- Keeps a gear wheel at its distance from the front taper bearing on the output shaft of a gear unit, and passes thrust between them.
- Datum: the rear face of a thin grease ring that lies against the bearing cone. The wheel's hub begins 25.7 mm behind it.
- Shaft: 55.012 mm, ground, ending 1 mm short of the hub.
- Cone: its back face reaches 75 mm across.
- Hub: 80 mm across, with a bore chamfer that opens to 55 mm.
- Thrust: 1,224 Nm / 84.1 mm x tan 15 degrees = 3.9 kN from the teeth. Taper bearings add their own thrust under the chain's pull; allow 10 kN in all.
- It turns with the shaft at 55 rpm, in splashed gear oil.
- 3,000 a year.

This is a plain ring in compression, turned from steel tube so that little has to be bored out.

Its length sets where the wheel sits, so it fills the 25.7 mm from grease ring to hub exactly. The shaft's 55 mm seat stops 1 mm short of the hub; the wheel therefore comes to rest on the spacer and not on the shaft's step.

The bore is 55.1 mm. On the 55.012 mm seat that leaves about 0.09 mm, so the ring slides on by hand.

The outside is 68 mm. It stays within the cone's 75 mm back face and the 80 mm hub, so both ends are backed out to the rim. The ring's area is pi/4 x (68² - 55.1²) = 1,247 mm2, and 10 kN makes 8 MPa. Mild steel carries that without hardening.

The model, in CadQuery:

```python
"""Output spacer."""

import cadquery as cq

GREASE_RING = (55.1, 97, 0.3)  # keeps the grease in the front output bearing and its seal: bore, outside, sheet
OUTPUT_CONE_Y = (47, 136)
OUTPUT_WHEEL_HUB = (73, OUTPUT_CONE_Y[1])
SPACER_LONG = (55.1, 68, OUTPUT_WHEEL_HUB[0] - OUTPUT_CONE_Y[0] - GREASE_RING[2])  # bore, outside, length


def ring(bore, outside, width):
    return cq.Workplane("XY").circle(outside / 2).circle(bore / 2).extrude(width)


result = ring(*SPACER_LONG)
```
